Each drawer cabinet, 730 wide and 367 deep, needs a floor that carries its walls and passes up to 500 N into each of four castors; 100 are made a year, for a surgery that is wiped down daily. Measured from the middle of the front edge, the castor bosses have 14 mm spigots at (±347, 18) and (±347, 339), two M6 screws tie the floor to a plate below at (±70, 342), and 4 mm thick inner walls stand with their inner faces at x = ±345, each with 20 mm long tabs at y = 80 and 280. Two M16 panel sockets sit at (180, 300) and (150, 158), a circuit board stands on four pressed-in M3 standoffs at x = 170 and 310, y = 150 and 260, and the lowest drawer runs 80 mm above the floor.

The castors sit 18 to 28 mm from two edges, so the stiffness belongs at the rim. The floor is a tray of 1.5 mm DC01 with all four sides folded up 40. Each boss then stands close to two upright flanges, which take its 500 N, and the thin floor hardly bends. The flanges also give the cabinet's panels something to be welded to, and stay well under the drawer.

Most openings are laser-cut flat: 14.2 for the spigots, 6.6 for the M6 screws, 16.2 for the sockets. The slots for the wall tabs are 4.4 x 20.4, 0.2 clear all round, so they place the walls' feet for welding. Being only 1.5 deep, they can't keep a wall upright: the walls must be clamped square to the floor, 690 apart inside, before they are welded.

The four 4.2 mm standoff holes are drilled. Corners close to 0.2 mm, ready for a weld. The tray is powdered together with the finished shell.

The part in CadQuery (millimetres):

```python
"""Plinth: the cabinet's floor. The origin is the middle of its front edge, and z = 0 is its underside."""

import math

import cadquery as cq

CAB_W = 730
CAB_D = 367
HALF = CAB_W / 2
FRAME_T = 1.5
WALL_T = 4
CORNER_GAP = 0.2
PLINTH_H = 40
JAMB_W = 20
OPENING = HALF - JAMB_W
CASTOR_AT = [(s * 347, y) for y in (18, 339) for s in (-1, 1)]
BOSS_SPIGOT = (14, 3)
DOCK_AT = [(s * 70, 342) for s in (-1, 1)]  # M6 screws into the plate below
SOCKET_AT, POD_SOCKET_AT = (180, 300), (150, 158)  # round sockets under the plinth
WALL_X = OPENING
WALL_TABS, WALL_TAB_L, WALL_TAB_PLAY = (80, 280), 20, 0.2  # locate the walls in the plinth for welding
DRAWER_BOARD = (150, 120)
DRAWER_BOARD_AT = (240, 205)
CLEAR = {2: 2.4, 2.5: 2.9, 3: 3.4, 4: 4.5, 5: 5.5, 6: 6.6, 10: 11}
CLINCH_HOLE = 4.2
BEND_R = 2 * FRAME_T  # outer radius


def both(size):
    return (-size, size)


def bent_floor(workplane, width, length):
    """The floor with a right-angle bend along two opposite edges, width over the bends."""
    r, inner = BEND_R, BEND_R - FRAME_T
    c = width / 2 - r  # bend centres are at (-c, r) and (c, r)
    k = math.sqrt(0.5)
    return (
        workplane.moveTo(-c - r, r)
        .threePointArc((-c - r * k, r - r * k), (-c, 0))
        .lineTo(c, 0)
        .threePointArc((c + r * k, r - r * k), (c + r, r))
        .lineTo(c + inner, r)
        .threePointArc((c + inner * k, r - inner * k), (c, FRAME_T))
        .lineTo(-c, FRAME_T)
        .threePointArc((-c - inner * k, r - inner * k), (-c - inner, r))
        .close()
        .extrude(length)
    )


# floor and bends, open at the corners
floor_w, floor_d = CAB_W - 2 * BEND_R, CAB_D - 2 * BEND_R
side_bends = bent_floor(cq.Workplane("XZ", origin=(0, CAB_D - BEND_R, 0)), CAB_W, floor_d)
end_bends = bent_floor(cq.Workplane("YZ", origin=(-floor_w / 2, CAB_D / 2, 0)), CAB_D, floor_w)

# legs, which lap past the bends to close the corners
legs = cq.Workplane("XY", origin=(0, CAB_D / 2, BEND_R))
side_legs = (
    legs.pushPoints([(x, 0) for x in both(HALF - FRAME_T / 2)])
    .rect(FRAME_T, CAB_D - 2 * (FRAME_T + CORNER_GAP))
    .extrude(PLINTH_H - BEND_R)
)
end_legs = (
    cq.Workplane("XY", origin=(0, CAB_D / 2, BEND_R))
    .pushPoints([(0, y) for y in both((CAB_D - FRAME_T) / 2)])
    .rect(CAB_W, FRAME_T)
    .extrude(PLINTH_H - BEND_R)
)

holes = (
    cq.Workplane("XY")
    .pushPoints(CASTOR_AT)
    .circle((BOSS_SPIGOT[0] + 0.2) / 2)
    .extrude(FRAME_T)
    .pushPoints(DOCK_AT)
    .circle(CLEAR[6] / 2)
    .extrude(FRAME_T)
    .pushPoints([SOCKET_AT, POD_SOCKET_AT])
    .circle(16.2 / 2)
    .extrude(FRAME_T)
    .pushPoints([(x, y) for x in both(WALL_X + WALL_T / 2) for y in WALL_TABS])
    .rect(WALL_T + 2 * WALL_TAB_PLAY, WALL_TAB_L + 2 * WALL_TAB_PLAY)
    .extrude(FRAME_T)
)
board_holes = (
    cq.Workplane("XY", origin=(*DRAWER_BOARD_AT, 0))
    .rarray(DRAWER_BOARD[0] - 10, DRAWER_BOARD[1] - 10, 2, 2)
    .circle(CLINCH_HOLE / 2)
    .extrude(FRAME_T)
)

result = (
    side_bends.union(end_bends)
    .union(side_legs)
    .union(end_legs)
    .cut(holes)
    .cut(board_holes)
)
```
